- Joins a drone's left tail fin to the flat panel across the top of the tail, in a smooth bend.
- Datum: x aft, y to the right, z up. The fin rises from (y -625, z 535), leaning 41° inboard from upright; s runs up it from there.
- Fin: skins end at s 404. Symmetric section, 9.5% thick on a 238 mm chord, leading edge x 1404. There the skins reach back only to x 1599; behind them the rudder swings 25° each way, with its top at s 403. Keep clear of it.
- Top panel: begins at y -300, z 874. Chord 192 mm, 10% thick, leading edge x 1416, set 4° nose down about x 1472.
- All skins are 1 mm thick and bonded on.
- A 10 mm carbon tube in the fin crosses s 404 at x 1439, raked 6° aft, and ends at s 419. Another lies along the panel at x 1472 and reaches 14 mm past its end.
- The rudder's 3 mm hinge wire, also raked 6°, crosses s 404 at x 1603 and ends at s 412. It needs support there.
- Load: about 40 N of air force on the fin. Keep it light; it sits far aft.
- 40 a year.

Two different aerofoils have to flow into each other through a 49° turn, with three bores at odd angles. Sintered PA12 gives that in one piece, and at 40 a year no mould is needed.

The outside blends from the fin's section to the panel's round a 45 mm radius. At each end a spigot 12 mm long, set 1.2 mm under the surface, lies inside the skins: 1 mm of skin and 0.2 mm of glue. The joint is flush and has a real overlap. The corner goes onto the fin's tube first, and the fin's skins are then closed round the spigot from the sides. It can't be pushed into finished skins: their leading edge is swept 15° and the tube only 6°, so it would foul by up to 2 mm.

The tubes carry the bending, so both run on into the corner in 10.2 mm bores, and 40 N doesn't hang on the skins' bond alone. A 3.1 mm bore, 8.5 mm deep, steadies the hinge wire's top end.

The bend is hollow, for it sits far aft and the tail has two such corners. Solid, each would be about 296 cm³, or 285 g. A plain slot up from the fin end, 84 mm long and 9 mm wide, would take out only 28 cm³ and leave about 270 cm³, or 260 g. The hollow leaves about 140 cm³, or 135 g.

The wall is about 2.5 mm, in the spigots too; the nose and the trailing edge, with the hinge wire's bore, stay solid. So does the plastic round each tube, with 3 mm or more outside its bore. A hollow bend flattens under load, so five ribs, 2.5 mm thick, tie its faces together. They part the hollow into six channels. Three run right through; the other three stop short of a tube's end or of the thin trailing edge, and are open at one end. So the powder runs out of them all.

The model, in CadQuery:

```python
"""Left tail corner."""

import math
import cadquery as cq

GLUE = 0.2  # bond line under every skin
WING_SKIN = 1
EDGE = 1.1
SPIGOT = 12
BOOM_Y = 625
BOOM_Z = 535
TOP_Z, FIN_LEAN, CORNER_R, TOP_HALF, TOP_LE, TOP_CHORD, TOP_THICK = 874, 41, 45, 300, 1416, 192, 0.1
TOP_SETTING = 4  # nose down, which trims the aircraft with the ruddervators near neutral
FIN_LE, FIN_SWEEP, FIN_TE, FIN_THICK = 1295, 0.27, 1642, 0.095
FIN_SPAN = (36, 404)
RUDDER_X = 1561
RUDDER_RAKE = 6
RUDDER_GAP = 4.5
RUDDER_WIRE = 3
FIN_TUBE_X, TOP_TUBE_X, TAIL_TUBE = -164, 1472, (10, 8)


def rod(a, b, d):
    a, b = cq.Vector(*a), cq.Vector(*b)
    return cq.Solid.makeCylinder(d / 2, (b - a).Length, a, b - a)


def curve(points):
    return cq.Edge.makeSpline(points, parameters=list(range(len(points))))


def loop(*edges):
    """A closed wire through the edges, with a line across each gap."""
    chain = []
    for a, b in zip(edges, edges[1:] + edges[:1]):
        chain.append(a)
        if (a.endPoint() - b.startPoint()).Length > 1e-4:
            chain.append(cq.Edge.makeLine(a.endPoint(), b.startPoint()))
    return cq.Wire.assembleEdges(chain)


def steps(a, b, count):
    return [a + (b - a) * k / count for k in range(count + 1)]


def solve(function, low, high):
    """Where function changes its sign between low and high."""
    sign = function(low) > 0
    for _ in range(30):
        middle = (low + high) / 2
        low, high = (middle, high) if (function(middle) > 0) == sign else (low, middle)
    return (low + high) / 2


def foil(le, chord, thick, camber, u, depth=0.0):
    """x and height of a section of the NACA four-digit kind: u runs from -1 (trailing edge, below) by 0 (leading edge) to 1."""
    def at(u):
        s, r = u * u, abs(u)
        half = 5 * thick * chord * (0.2969 * r - 0.126 * s - 0.3516 * s ** 2 + 0.2843 * s ** 3 - 0.1036 * s ** 4) + EDGE * s
        return complex(le + chord * s, 4 * camber * chord * s * (1 - s) * (1.3 - 0.62 * s) + math.copysign(half, u))
    way = at(u + 1e-5) - at(u - 1e-5)
    return at(u) - 1j * way / abs(way) * depth


def section(point, end=1.0):
    """The closed outline through point(u), cut square at u = end."""
    return loop(curve([point(u) for u in steps(-end, 0, 14)]), curve([point(u) for u in steps(0, end, 14)]))


def fin_foil(s, v, depth=0.0, end=None):
    """The fin's fixed part: v = 1 lies just ahead of the hinge line, or at x = end."""
    le = FIN_LE + FIN_SWEEP * s
    end = end or rudder_x(s) - RUDDER_GAP
    return foil(le, FIN_TE - le, FIN_THICK, 0, v * math.sqrt((end - le) / (FIN_TE - le)), depth)


def rudder_x(s):
    return RUDDER_X + s * math.tan(math.radians(RUDDER_RAKE))


def fin_point(s, v, depth=0.0):
    f = (s - FIN_SPAN[0]) / (FIN_SPAN[1] - FIN_SPAN[0])
    p = fin_foil(FIN_SPAN[0], v, depth) * (1 - f) + fin_foil(FIN_SPAN[1], v, depth) * f
    return cq.Vector(p.real, p.imag, s)


def top_point(y, u, depth=0.0):
    p = foil(TOP_LE, TOP_CHORD, TOP_THICK, 0, u, depth)
    return cq.Vector(p.real, y, p.imag)


FIN_PLACE = cq.Location((0, BOOM_Y, BOOM_Z), (1, 0, 0), FIN_LEAN)
HINGE_LINE = cq.Location((RUDDER_X, 0, 0), (0, 1, 0), RUDDER_RAKE)
TOP_PLACE = cq.Location((TOP_TUBE_X, 0, TOP_Z), (0, 1, 0), -TOP_SETTING) * cq.Location((-TOP_TUBE_X, 0, 0))


def fin_loft(s0, s1, depth=0.0, end=1.0):
    return cq.Solid.makeLoft([section(lambda v: fin_point(s, v, depth), end) for s in (s0, s1)], True)


def along_hinge(x, s0, s1, d, y=0.0):
    """A cylinder parallel to the hinge line and x behind it, between two stations of the fin."""
    rake = math.radians(RUDDER_RAKE)
    return rod(*[(x, y, (s + x * math.sin(rake)) / math.cos(rake)) for s in (s0, s1)], d).moved(HINGE_LINE)


FIN_TUBE_SPAN = (26, 420)
RUDDER_WIRE_SPAN = (1, 412)


def make_right_tail_corner():
    """The bend from the fin into the top panel, in the aircraft's coordinates."""
    lean, back = math.radians(FIN_LEAN), TOP_LE + TOP_CHORD
    length, bend = (TOP_Z - BOOM_Z) / math.cos(lean), math.pi / 2 - lean
    start = length - CORNER_R * math.tan(bend / 2)
    centre = cq.Vector(0, BOOM_Y - length * math.sin(lean) - CORNER_R * math.tan(bend / 2), TOP_Z - CORNER_R)
    setting = math.radians(TOP_SETTING)
    turn = complex(math.cos(setting), math.sin(setting))

    def fin_axis(s):
        return cq.Vector(0, BOOM_Y - s * math.sin(lean), BOOM_Z + s * math.cos(lean))

    rows = [(s, 0, fin_axis(s), lean) for s in (FIN_SPAN[1], (FIN_SPAN[1] + start) / 2)]
    for f in steps(0, 1, 3):
        angle = lean + f * bend
        origin = centre + cq.Vector(0, math.cos(angle), math.sin(angle)) * CORNER_R
        rows.append((start + 19 * (1 - (1 - f) ** 2), f * f * (3 - 2 * f), origin, angle))
    rows.append((0, 1, cq.Vector(0, TOP_HALF, TOP_Z), math.pi / 2))

    def spot(u, s, share, origin, angle, depth=0.0):
        top = TOP_TUBE_X + (foil(TOP_LE, TOP_CHORD, TOP_THICK, 0, u, depth) - TOP_TUBE_X) * turn
        p = fin_foil(s, u, depth, back) * (1 - share) + top * share
        return origin + cq.Vector(p.real, p.imag * math.cos(angle), p.imag * math.sin(angle))

    # Stations of the hollow, from 0, just outside the fin's spigot, to 8, just outside the panel's; the spigots' walls start under the skins
    wall, reach = 2.5, SPIGOT + 1
    sunk = WING_SKIN + GLUE + wall
    stations = [(FIN_SPAN[1] - reach, 0, fin_axis(FIN_SPAN[1] - reach), lean, sunk), (*rows[0], sunk),
                *[(*r, wall) for r in rows[1:-1]], (*rows[-1], sunk),
                (0, 1, cq.Vector(0, TOP_HALF - reach, TOP_Z), math.pi / 2, sunk)]
    channels = [(1424, 1446.5, 3, 8),  # past the end of the fin's tube
                (1449, 1463, 0, 8),
                (1465.5, 1478.5, 0, 5),  # short of the end of the panel's tube
                (1481, 1520, 0, 8), (1522.5, 1565, 0, 8),
                (1567.5, 1588, 0, 5)]  # short of the panel's thin trailing edge

    def channel(x0, x1, first, last):
        """A part of the hollow, from x to x and from one station to another; what is left between two channels is a rib."""
        def side(x, way):
            spots = [spot(solve(lambda u: spot(u, *r).x - x, 0.1 * way, way), *r) for r in stations[first:last + 1]]
            return [cq.Vector(x, p.y, p.z) for p in spots]
        return cq.Solid.makeLoft([loop(curve(side(x, -1)), curve(side(x, 1)[::-1])) for x in (x0, x1)], True)

    fin_spigot = fin_loft(FIN_SPAN[1] - SPIGOT, FIN_SPAN[1], WING_SKIN + GLUE, 0.985).moved(FIN_PLACE)
    top_spigot = cq.Solid.makeLoft(
        [section(lambda u: top_point(y, u, WING_SKIN + GLUE), 0.92) for y in (TOP_HALF - SPIGOT, TOP_HALF)], True
    ).moved(TOP_PLACE)
    fin_tube = along_hinge(FIN_TUBE_X, 380, FIN_TUBE_SPAN[1], TAIL_TUBE[0] + 0.2).moved(FIN_PLACE)
    rudder_wire = along_hinge(0, 400, RUDDER_WIRE_SPAN[1] + 0.5, RUDDER_WIRE + 0.1).moved(FIN_PLACE)
    top_tube = rod((TOP_TUBE_X, TOP_HALF - 20, TOP_Z), (TOP_TUBE_X, TOP_HALF + 15, TOP_Z), TAIL_TUBE[0] + 0.2)

    corner = (
        cq.Workplane(obj=cq.Solid.makeLoft([section(lambda u: spot(u, *r)) for r in rows]))
        .union(fin_spigot)
        .union(top_spigot)
        .cut(fin_tube)
        .cut(rudder_wire)
        .cut(top_tube)
    )
    for size in channels:
        corner = corner.cut(channel(*size))
    return corner


result = make_right_tail_corner().mirror("XZ")
```
